The lower edge of a steel drive tray would scrape in the server's track, so it needs a sliding cover. Measure x from the tray's middle, y back from its front and depth from the leg's outer face.

The track is 11.5 to 11.9 mm wide, centred on x 2.35, and its wall is 1.7 mm from the leg at the closest. The tray must not rattle sideways. The leg is 0.5 mm thick; ahead of y 22 its edge at x -2.7 spreads out, to x -7.2 at the front. It ends at y 113 and has dimples 0.5 mm high, 2.8 across the top, with 1.75 mm holes, at (0.5, 18.8), (-0.2, 108.8) and (4.4, 108.8), and a plain 1 mm hole at (4.8, 21). Drive screws at x 4.4, y 25.2 and 101.8 have 4.6 mm heads that stand 1.3 mm off the leg; they bear on the steel. A lug 5 mm wide swings through at x 0, back to y 13. The bezel's back is at y 10.5. V-0 plastic if plastic; 300,000 a year.

The thickness is settled by two neighbours: the screw heads stand 1.3 mm off the leg and the wall is 1.7 mm away. At 1.4 mm the heads lie 0.1 mm below the sliding face, and 0.3 mm stays free.

It is moulded in PC-ABS V0, 10.1 mm wide in the track. Ahead of y 24 it widens to x -7.3, to cover the leg's broad front, so the track's side wall must start behind that. Each edge has a bowed rib, 21 mm long and 1.1 thick, with a slit behind it; over both bows it is 12.1 mm, so the track presses each in by 0.1 to 0.3 mm.

A notch 5.6 mm wide, back to y 13.5, leaves two prongs that pass the lug and butt against the bezel. The screw seats are open at one side, since the screws bear on steel.

Seats for the dimples leave 0.9 mm of plastic, with a 1.5 mm peg in each to be staked. The model shows the pegs after staking, with 2.8 mm heads that would not pass the 1.75 mm holes; the mould must make them straight, 2.07 mm tall from the seat's floor. A 0.8 mm pip enters the plain hole. Both ends are bevelled on the sliding face.

The model, in FreeCAD:

```python
"""Hinge rail. x and y are the brief's; z runs from the sliding face toward the leg, whose outer face lies at z 1.4."""

import FreeCAD as App
import Part
from FreeCAD import Vector
from math import radians, sin, sqrt, tan

DRIVE_BOTTOM = 7.4
HOLE_UP, HOLE_Y, HOLE_PITCH = 3, 25.2, 76.6
SCREW_X, SCREW_Y = DRIVE_BOTTOM - HOLE_UP, (HOLE_Y, HOLE_Y + HOLE_PITCH)
SCREW_HEAD = 4.6
COLLAR_D = 4
SLOT_PLAY = 0.6  # the rear holes of legs and rails are slots
DRAFT, INSIDE_R = 0.6, 0.4
BEZEL_W = 14.8
BEZEL_D = 10.5
SHEET = 0.5
HINGE_RAIL_T = 1.4
RAIL_END = 113
FORK_Y = (11.8, 15)
NOTCH_W = 5.6
NOTCH_Y = 13.5
PEG_D = 1.5
DIMPLE_D = 2.8
DIMPLE_H = 0.5
DIMPLE_PLAY = 0.25
HINGE_PEGS, PIP, PIP_D = ((0.5, 18.8), (-0.2, 108.8), (SCREW_X, 108.8)), (4.8, 21), 1
RAIL_X = DRIVE_BOTTOM
RAIL_FAR_X = -2.7
RAIL_ROOT_X = 7.3
RAIL_NECK = (-6.5, 24)
PARTING = 0.6  # from a rail's inner face; its sides are drafted both ways from there
TIP_L, TIP_TAPER, TIP_NOTCH, TIP_R, RAIL_LEAD = 4, 0.5, (5, 0.9), 0.8, 0.35
BOW_Y, BOW_L, BOW_H, BOW_T, SLIT_W = 40, 21, 1, 1.1, 0.8
SEAT_R, SEAT_MOUTH, SEAT_T, SEAT_PLAY = 2.6, 7.6, 1.1, 0.1


def polygon(points, z=0):
    """A closed outline through flat points, at height z."""
    corners = [Vector(x, y, z) for x, y in points]
    return Part.makePolygon(corners + corners[:1])


def wire(curves):
    """A wire of curves that follow one another."""
    return Part.Wire([curve.toShape() for curve in curves])


def drafted(outline):
    """A flat outline drawn out both ways from the parting plane; it narrows as it goes."""
    slope = tan(radians(DRAFT))
    inner = outline.makeOffset2D(-PARTING * slope)
    outer = outline.makeOffset2D(-(HINGE_RAIL_T - PARTING) * slope)
    return Part.makeLoft(
        [inner, outline.translated(Vector(0, 0, PARTING)), outer.translated(Vector(0, 0, HINGE_RAIL_T))], True, True
    )


def bow(x, side):
    """The bulge on a rail's edge at x, rooted 1 mm inside the rail."""
    radius = ((BOW_L / 2) ** 2 + BOW_H ** 2) / (2 * BOW_H)
    rise = BOW_H + 1
    half = sqrt(rise * (2 * radius - rise))
    root = x - side
    start, end = Vector(root, BOW_Y - half, 0), Vector(root, BOW_Y + half, 0)
    inside = Vector(root - side, BOW_Y, 0)
    return wire([
        Part.Arc(start, Vector(x + side * BOW_H, BOW_Y, 0), end),
        Part.LineSegment(end, inside),
        Part.LineSegment(inside, start),
    ])


def slit(x, side):
    """The slit that frees the bow at x. It widens both ways from the parting plane."""
    reach = (BOW_L - SLIT_W) / 2
    sections = []
    for z in (0, PARTING, HINGE_RAIL_T):
        start, mid, end = [
            Vector(x + side * (BOW_H * (1 - (2 * y / BOW_L) ** 2) - BOW_T - SLIT_W / 2), BOW_Y + y, z)
            for y in (-reach, 0, reach)
        ]
        half = SLIT_W / 2 + abs(z - PARTING) * tan(radians(DRAFT))
        centre = Part.Circle(start, mid, end).Center
        # Half the slit's width, across it at the three points and along it at the ends
        a, b, c = [(point - centre).normalize() * half for point in (start, mid, end)]
        along = Vector(0, 0, side)
        sections.append(wire([
            Part.Arc(start + a, mid + b, end + c),
            Part.Arc(end + c, end + along.cross(c), end - c),
            Part.Arc(end - c, mid - b, start - a),
            Part.Arc(start - a, start - along.cross(a), start + a),
        ]))
    return Part.makeLoft(sections, True, True)


def rail_tip(left, right, end):
    """A rail's tapered and notched end, from right to left."""
    mid, (width, depth) = (left + right) / 2, TIP_NOTCH
    return [(right, end - TIP_L), (right - TIP_TAPER, end), (mid + width / 2, end), (mid + width / 2 - depth, end - depth),
            (mid - width / 2 + depth, end - depth), (mid - width / 2, end), (left + TIP_TAPER, end), (left, end - TIP_L)]


def rounded_strip(points, end):
    """A closed outline through the points, its corners rounded at the tip."""
    points = [Vector(x, y, 0) for x, y in points]
    curves, last = [], points[0]
    for before, corner, after in zip(points, points[1:], points[2:]):
        if corner.y > end - TIP_L:
            back, ahead = (before - corner).normalize(), (after - corner).normalize()
            half = back.getAngle(ahead) / 2
            start, stop = corner + back * (TIP_R / tan(half)), corner + ahead * (TIP_R / tan(half))
            middle = corner + (back + ahead).normalize() * (TIP_R / sin(half) - TIP_R)
            curves += [Part.LineSegment(last, start), Part.Arc(start, middle, stop)]
            last = stop
        else:
            curves.append(Part.LineSegment(last, corner))
            last = corner
    curves.append(Part.LineSegment(last, points[-1]))
    return wire(curves)


def slot(radius, z):
    """The outline of the rear screw's slot at height z."""
    low, high = SCREW_Y[1] - SLOT_PLAY / 2, SCREW_Y[1] + SLOT_PLAY / 2
    left, right = SCREW_X - radius, SCREW_X + radius
    return wire([
        Part.LineSegment(Vector(right, low, z), Vector(right, high, z)),
        Part.Arc(Vector(right, high, z), Vector(SCREW_X, high + radius, z), Vector(left, high, z)),
        Part.LineSegment(Vector(left, high, z), Vector(left, low, z)),
        Part.Arc(Vector(left, low, z), Vector(SCREW_X, low - radius, z), Vector(right, low, z)),
    ])


def screw_holes(width, bottom, top, taper=0):
    """A round hole for the front screw, a slot for the rear one. The width is that at the top."""
    radius, depth = width / 2, top - bottom
    narrow = radius - depth * tan(radians(taper))
    place = Vector(SCREW_X, SCREW_Y[0], bottom)
    if taper:
        front = Part.makeCone(narrow, radius, depth, place)
    else:
        front = Part.makeCylinder(radius, depth, place)
    rear = Part.makeLoft([slot(narrow, bottom), slot(radius, top)], True, True)
    return [front, rear]


def rail_body(far, shoulder, end, thickness):
    """A rail on its inner face, z outward. Each edge has a bowed spring, freed by a slit of its own length; two seats take the screws."""
    strip = [(RAIL_X, BEZEL_D), *rail_tip(far, RAIL_X, end), (far, BEZEL_D), (RAIL_X, BEZEL_D)]
    body = drafted(rounded_strip(strip, end))

    # The wider root, its sloping shoulder running on into the strip
    slope = (RAIL_NECK[1] - shoulder - 3) / (far - RAIL_NECK[0])
    root = [(-RAIL_ROOT_X, BEZEL_D), (0, BEZEL_D), (0, RAIL_NECK[1] - far * slope),
            (RAIL_NECK[0], shoulder + 3), (-RAIL_ROOT_X, shoulder)]
    body = body.fuse(drafted(polygon(root)))

    for x, side in ((far, -1), (RAIL_X, 1)):
        body = body.fuse(drafted(bow(x, side))).cut(slit(x, side))

    # Recesses, open to the drive's bottom side, and countersinks that the heads only trap
    body = body.cut(screw_holes(2 * SEAT_R, SEAT_T, thickness, DRAFT))
    for y, half in zip(SCREW_Y, (SEAT_R, SEAT_R + SLOT_PLAY / 2)):
        throat = half - (SEAT_MOUTH / 2 - half) / (RAIL_X + 1 - SCREW_X)
        mouth = polygon([(SCREW_X - 1, y - throat), (RAIL_X + 1, y - SEAT_MOUTH / 2),
                         (RAIL_X + 1, y + SEAT_MOUTH / 2), (SCREW_X - 1, y + throat)], thickness)
        floor = mouth.makeOffset2D(-(thickness - SEAT_T) * tan(radians(DRAFT)))
        floor = floor.translated(Vector(0, 0, SEAT_T - thickness))
        body = body.cut(Part.makeLoft([floor, mouth], True, True))
    body = body.cut(screw_holes(SCREW_HEAD + 2 * SEAT_PLAY, SEAT_T - (SCREW_HEAD - COLLAR_D) / 2, SEAT_T, 45))
    return body.cut(screw_holes(COLLAR_D + 2 * SEAT_PLAY, 0, SEAT_T))


rail = rail_body(RAIL_FAR_X, FORK_Y[1], RAIL_END, HINGE_RAIL_T).removeSplitter()
rail = rail.mirror(Vector(0, 0, HINGE_RAIL_T / 2), Vector(0, 0, 1))

# Two prongs pass the lug and butt against the bezel's foot; the seats are open, since the screws bear on the steel
notch = Part.makeBox(NOTCH_W, NOTCH_Y, HINGE_RAIL_T, Vector(-NOTCH_W / 2, 0, 0))
notch = notch.makeFillet(INSIDE_R, [edge for edge in notch.Edges if edge.BoundBox.ZLength > HINGE_RAIL_T / 2])
rail = rail.cut(notch)
for y in SCREW_Y:
    opening = polygon([(SCREW_X, y), (RAIL_X + 1, y - SEAT_MOUTH / 2), (RAIL_X + 1, y + SEAT_MOUTH / 2)])
    rail = rail.cut(Part.Face(opening).extrude(Vector(0, 0, HINGE_RAIL_T)))

# Lead-ins at both ends
for points in (
    [(RAIL_END - 2, 0), (RAIL_END, 0), (RAIL_END, RAIL_LEAD)],
    [(BEZEL_D, 0), (FORK_Y[1], 0), (BEZEL_D, RAIL_LEAD)],
):
    corners = [Vector(-BEZEL_W, y, z) for y, z in points]
    lead = Part.Face(Part.makePolygon(corners + corners[:1]))
    rail = rail.cut(lead.extrude(Vector(2 * BEZEL_W, 0, 0)))

# A seat for each of the frame's dimples, with a staked peg in it
seat_r = (DIMPLE_D + DIMPLE_PLAY) / 2
for x, y in HINGE_PEGS:
    foot = Vector(x, y, HINGE_RAIL_T - DIMPLE_H)
    rail = rail.cut(Part.makeCone(seat_r, seat_r + DIMPLE_H, DIMPLE_H, foot))
    stem = Part.makeCylinder(PEG_D / 2, SHEET, foot)
    head = Part.makeCylinder(DIMPLE_D / 2, DIMPLE_H - 0.05, foot + Vector(0, 0, SHEET))
    rail = rail.fuse(stem.fuse(head))

pip = Part.makeCylinder(PIP_D / 2 - 0.1, SHEET - 0.05, Vector(*PIP, HINGE_RAIL_T))
result = rail.fuse(pip).removeSplitter()
Part.show(result)
```
